Eight a year, please, of the lengthwise rails inside a vehicle ramp. One design must serve both at the ramp's middle and beside its two driving lanes.

Datum is the rear end. The rail fits between two end bars whose faces are 1,540 mm apart; each bar brings one M8 screw on the rail's axis. Two cross rungs butt against one side at 575 and 822 mm, each with an M8 thread in its end. On that same side, a corner bracket at the front needs one M6 nut at 1,518 mm. Beside a lane, an 8 mm panel must lie 8.3 mm deep in the rail's opposite side along its whole length and be free to grow; at each rung, the panel's edge has a notch 26 mm long and 9.3 mm deep. At the ramp's middle, feet stand on top at 16 and 874 mm, each with one M6 screw.

A lane rail carries up to 253 N at mid-length from a tracked vehicle. It works wet and muddy.

The panel wants a continuous groove and the feet want nuts along the top. Slotted 30 × 30 mm section in 6063-T6 brings both, so nothing has to be milled lengthwise. Its slot is 8.2 mm wide and 9 mm deep, which leaves the 8 mm panel free to slide as it warms.

As a beam on its two ends, the rail sees 253 × 1.54 / 4 = 97 N·m. With a section modulus of about 2,500 mm³ that is 39 MPa.

The rail is sawn to 1,540 mm. Its core is tapped M8 at both ends, so each end bar is drawn up by one screw on the axis. At 575 and 822 mm, 9 mm holes pass through for the rungs' screws. Counterbores of 14 mm, 9 mm deep, sink the heads below the outer face. Beside a lane the heads stand in the panel's groove, where its notches leave the 13 mm heads 6.5 mm free at either end. These holes lie at mid-height, where bending stress is least.

The model, in build123d:

```python
"""Ramp rail, along X. Its rear end is at x = -110, so add 110 to an x for the distance from that end.
The rungs butt against the -Y side; their screws' heads, and a lane's panel, are on the +Y side."""

from collections import namedtuple
from build123d import *

FORE, AFT, LEFT, RIGHT, UP, DOWN = map(Vector, ((1, 0, 0), (-1, 0, 0), (0, 1, 0), (0, -1, 0), (0, 0, 1), (0, 0, -1)))
SIDES = {"left": 1, "right": -1}
BOTH = (-1, 1)
UNDER = (Align.CENTER, Align.CENTER, Align.MAX)
TAP_DRILL = {3: 2.5, 4: 3.3, 5: 4.2, 6: 5, 8: 6.8, 10: 8.5, 16: 14.5}
CLEAR = {3: 3.4, 4: 4.5, 5: 5.5, 6: 6.6, 8: 9, 10: 11}  # ISO 273 medium
LEAD_IN = 0.5
EDGE_BREAK = 0.3  # on the cut edges that a hand meets
CELL, HALF = 30, 15
SLOT_W, SLOT_LIP, SLOT_ROOM, SLOT_SHOULDER, SLOT_DEPTH = 8.2, 2.2, 16.5, 4.8, 9
CORE_D, CORE_TAP, HEAD_BORE = 6.8, 20, 14
SIDE_Y, INNER_Y = 630, 400
LOW_Z, MID_Z, TOP_Z = 210, 315, 420
LOW_POSTS, TOP_POSTS = (-440, 55, 470), (-535, -130, 285, 655)
TIES_X, REAR_BAR_X = (-500, 15), -645
GANTRY_X, GANTRY_Z, GANTRY_TIE_Z = -645, 745, 450
TRACK_Y = 515
PLATE_IN, PLATE_T = 95, 5
HINGE_AT = (620, 370)
DECK_REAR, DECK_FRONT, DECK_Y, SPINE_Y = -1220, 10, 515, 235
RAIL_Z = 134
SPINE_Z = 164
GUIDE_FRONT, DECK_POSTS, DECK_RIBS, CROWN_BARS = -35, (-1100, -600, -90), (-1145, -770, -395, -5), (-1170, -480, -5)
DRIVE_BARS = (-965, -905)
STAND_X = -1205
STAND_Z = 690
SHELF_POST = (-1005, 115)
SHELF_BAR_X = SHELF_POST[0] - HALF
SHELF_Z = 219
RAMP_X = (-140, 1460)
RAMP_Y = 435
LANE_Y = 235
KEEL_Y = 30
RUNGS_X = (465, 712)
STROKE = 750
STRINGER_END = 800
BLOCKS_X = (-354, -114)
BLOCK_L = 78
OVERTRAVEL, STOP, STOP_PAD_T = 8, (26, 40, 22), 6
GUIDE_X = (BLOCKS_X[0] - BLOCK_L / 2 - STROKE - OVERTRAVEL, BLOCKS_X[1] + BLOCK_L / 2 + OVERTRAVEL)
STOPS_X = [x + s * (STOP_PAD_T + STOP[0] / 2) for x, s in zip(GUIDE_X, BOTH)]
DRIVE_SCREWS = 28
ROVER_Y = 390
OUTRIGGERS_X = (-24, 24)
POST_Y = 150
ROVER_POSTS = (-40, 75)
ROVER_BAR_Z = 162
CRADLE_Y = 170
CRADLE_Z = 247
CASE_X = 24
Holes = namedtuple("Holes", "points way d depth kind thread")
DRILLED = []


def holes(points, way, d, depth, kind="drill", thread=None):
    """Holes whose mouths look along way. kind: drill, flat (a counterbore), ream, bore, sink or tap; a blind tap has a thread shorter than its hole."""
    DRILLED.append(Holes([Vector(p) for p in points], way, d, depth, kind, thread or depth))
    with Locations(*[Plane(p, z_dir=way) for p in points]):
        if kind == "sink":
            Cone(d / 2 - depth, d / 2, depth, align=UNDER, mode=Mode.SUBTRACT)
        else:
            Cylinder(d / 2, thread or depth, align=UNDER, mode=Mode.SUBTRACT)
        if kind in ("ream", "bore"):
            Cone(d / 2, d / 2 + LEAD_IN, LEAD_IN, align=UNDER, mode=Mode.SUBTRACT)
        if kind == "tap" and thread and thread < depth:
            Cylinder(TAP_DRILL[d] / 2, depth, align=UNDER, mode=Mode.SUBTRACT)


def span(size, middle=0):
    return middle - size / 2, middle + size / 2


def outline(points, radius=0, plane=Plane.XY):
    """A sketch through the points, with its corners rounded."""
    with BuildSketch(plane) as sketch:
        Polygon(*(points if sum(a[0] * b[1] - a[1] * b[0] for a, b in zip(points, [*points[1:], points[0]])) > 0 else points[::-1]), align=None)
        if radius:
            fillet(sketch.vertices(), radius)
    return sketch.sketch


Bar = namedtuple("Bar", "start end cells joints taps", defaults=(1, (), ()))  # joints: (places along it, height of the cell, side of the screw's head)
ENDS = ((AFT, 0), (FORE, 0))
ENDS_2 = tuple((way, z) for way in (AFT, FORE) for z in (-HALF, HALF))


def cells_of(count):
    return [CELL * k - HALF * (count - 1) for k in range(count)]


def bar_profile(count):
    """The outline (y, z) of a section that is count cells high, and the voids between its cells."""
    neck, room, floor = SLOT_W / 2, SLOT_ROOM / 2, SLOT_ROOM / 2 - (SLOT_DEPTH - SLOT_SHOULDER)
    flank = [(neck, 0), (neck, SLOT_LIP), (room, SLOT_LIP), (room, SLOT_SHOULDER), (floor, SLOT_DEPTH)]
    slot = [(-u, depth) for u, depth in flank] + flank[::-1]
    top = HALF * count
    side = [(HALF - depth, z + u) for z in cells_of(count) for u, depth in slot] + [(HALF, top - 1), (HALF - 1, top)]
    side += [(-u, top - depth) for u, depth in slot] + [(1 - HALF, top), (-HALF, top - 1)]
    void = [(floor, -SLOT_DEPTH), (HALF - SLOT_LIP, -0.5), (HALF - SLOT_LIP, 0.5), (floor, SLOT_DEPTH)]
    voids = [[(y, z + HALF + u) for y, u in void + [(-y, -u) for y, u in void]] for z in cells_of(count)[:-1]]
    return side + [(-y, -z) for y, z in side], voids


def bar_joints(bar):
    """Each row of screws in a section: the mouths of the holes, the side of the heads, and the metal that they pass."""
    return [([Vector(x, 0, z) + way * (HALF * bar.cells if way.Z else HALF) for x in places], way, CELL * bar.cells if way.Z else CELL) for places, z, way in bar.joints]


def open_ends(bar):
    """The ends of a section that aren't screwed against another by every cell."""
    return [x for x, way in ((bar.start, AFT), (bar.end, FORE)) if sum(way == tap for tap, _ in bar.taps) < bar.cells]


def across(half, **more):
    return Bar(-half, half, **more)


LOW_RAIL = Bar(REAR_BAR_X - HALF, 640, joints=((LOW_POSTS, 0, DOWN),))
BARS = {
    "Floor beam": across(TRACK_Y - PLATE_IN - PLATE_T, cells=2, taps=ENDS_2),
    "Inner rail": Bar(-550, HINGE_AT[0] - HALF, joints=((TIES_X, 0, RIGHT),), taps=ENDS[1:]),
    "Cage post": Bar(0, MID_Z - LOW_Z - CELL, taps=ENDS),
    "Cage tie": Bar(0, SIDE_Y - INNER_Y - CELL, taps=ENDS),
    "Front beam": across(SIDE_Y - HALF, cells=2, joints=(((-INNER_Y, INNER_Y), HALF, RIGHT),), taps=((AFT, HALF), (FORE, HALF))),
    "Cross bar": across(SIDE_Y - HALF, taps=ENDS),
    "Top rail": Bar(GANTRY_X + HALF, 780, joints=((TOP_POSTS, 0, UP),), taps=ENDS[:1]),
    "Gantry bar": across(SIDE_Y + HALF, joints=(((-SIDE_Y, SIDE_Y), 0, UP),)),
    "Deck post": Bar(CELL, RAIL_Z - HALF, taps=ENDS),
    "Deck rib": Bar(SPINE_Y + HALF, DECK_Y - HALF, taps=ENDS),
    "Deck end beam": across(DECK_Y - HALF, cells=2, joints=(((-SPINE_Y, SPINE_Y), 0, DOWN),), taps=ENDS_2),
    "Crown bar": across(SPINE_Y - HALF, taps=ENDS),
    "Drive bar": across(SPINE_Y - HALF, joints=(((-DRIVE_SCREWS, DRIVE_SCREWS), 0, UP),), taps=ENDS),
    "Shelf bar": across(SPINE_Y - HALF, cells=2, joints=(((-SHELF_POST[1], SHELF_POST[1]), HALF, RIGHT),), taps=ENDS_2),
    "Stand post": Bar(CELL, STAND_Z - HALF, joints=(((RAIL_Z, SPINE_Z), 0, UP),), taps=ENDS),
    "Stand bar": across(SPINE_Y + HALF, joints=(((-SPINE_Y, SPINE_Y), 0, UP),)),
    "Shelf post": Bar(0, SHELF_Z, taps=ENDS),
    "Ramp side rail": Bar(RAMP_X[0] + CELL, RAMP_X[1] - CELL, taps=ENDS),
    "Ramp stringer": Bar(RAMP_X[0] + CELL, STRINGER_END),
    "Ramp rail": Bar(RAMP_X[0] + CELL, RAMP_X[1] - CELL, joints=((RUNGS_X, 0, LEFT),), taps=ENDS),
    "Ramp rung": Bar(KEEL_Y + HALF, LANE_Y - HALF, taps=ENDS),
    "Ramp end bar": across(RAMP_Y + HALF, joints=(([s * y for s in BOTH for y in (KEEL_Y, LANE_Y, RAMP_Y)], 0, RIGHT),)),
    "Rover post": Bar(HALF, ROVER_BAR_Z - HALF, taps=ENDS),
    "Rover cross bar": across(ROVER_Y + POST_Y + HALF, joints=(([s * ROVER_Y + t * POST_Y for s in BOTH for t in BOTH], 0, UP), ((-CRADLE_Y, CRADLE_Y), 0, DOWN))),
    "Cradle post": Bar(ROVER_BAR_Z + HALF, CRADLE_Z - HALF, taps=ENDS),
    "Cradle rail": Bar(CASE_X - 160, CASE_X + 160, joints=((ROVER_POSTS, 0, UP),)),
}
for _side, _s in SIDES.items():
    _hand, _out = _side.capitalize(), LEFT * _s
    BARS |= {
        f"{_hand} low rail": LOW_RAIL._replace(joints=(*LOW_RAIL.joints, ((REAR_BAR_X,), 0, _out))),
        f"{_hand} mid rail": Bar(TOP_POSTS[0] - HALF, TOP_POSTS[-1] + HALF, joints=((TOP_POSTS, 0, DOWN), (LOW_POSTS, 0, UP), ((*TIES_X, HINGE_AT[0]), 0, _out))),
        f"{_hand} gantry post": Bar(TOP_Z - HALF, GANTRY_Z - HALF, joints=(((TOP_Z,), 0, UP), ((GANTRY_TIE_Z,), 0, _out)), taps=ENDS[1:]),
        f"{_hand} guide beam": Bar(DECK_REAR, GUIDE_FRONT, 2, ((DECK_POSTS, 0, DOWN), ((STAND_X,), -HALF, _out), ((STAND_X, *STOPS_X), HALF, _out))),
        f"{_hand} deck rail": Bar(DECK_REAR, DECK_FRONT, joints=((DECK_POSTS, 0, UP), (DECK_RIBS, 0, _out))),
        f"{_hand} deck spine": Bar(STAND_X + HALF, DECK_FRONT, 3, ((DECK_RIBS, -CELL, -_out), (sorted((*CROWN_BARS, *DRIVE_BARS, *span(CELL, SHELF_BAR_X))), CELL, _out)), ((AFT, -CELL), (AFT, 0))),
        f"{_hand} post rail": Bar(ROVER_POSTS[0] - HALF, ROVER_POSTS[1] + HALF, joints=((ROVER_POSTS, 0, DOWN), (OUTRIGGERS_X, 0, _out))),
    }
bar = BARS["Ramp rail"]

rim, voids = bar_profile(bar.cells)
with BuildPart() as piece:
    with BuildSketch(Plane.YZ.offset(bar.start)):
        add(outline(rim))
        for void in voids:
            add(outline(void), mode=Mode.SUBTRACT)
        with Locations(*[(0, z) for z in cells_of(bar.cells)]):
            Circle(CORE_D / 2, mode=Mode.SUBTRACT)
    extrude(amount=bar.end - bar.start)
    for x in open_ends(bar):
        chamfer(piece.faces().filter_by(Axis.X).sort_by_distance((x, 0, 0))[0].edges().filter_by(GeomType.LINE), EDGE_BREAK)
    for mouths, way, through in bar_joints(bar):
        holes(mouths, way, CLEAR[8], through)
        holes(mouths, way, HEAD_BORE, SLOT_DEPTH, "flat")
    for way, z in bar.taps:
        holes([(bar.end if way.X > 0 else bar.start, 0, z)], way, 8, CORE_TAP, "tap")

result = piece.part
```
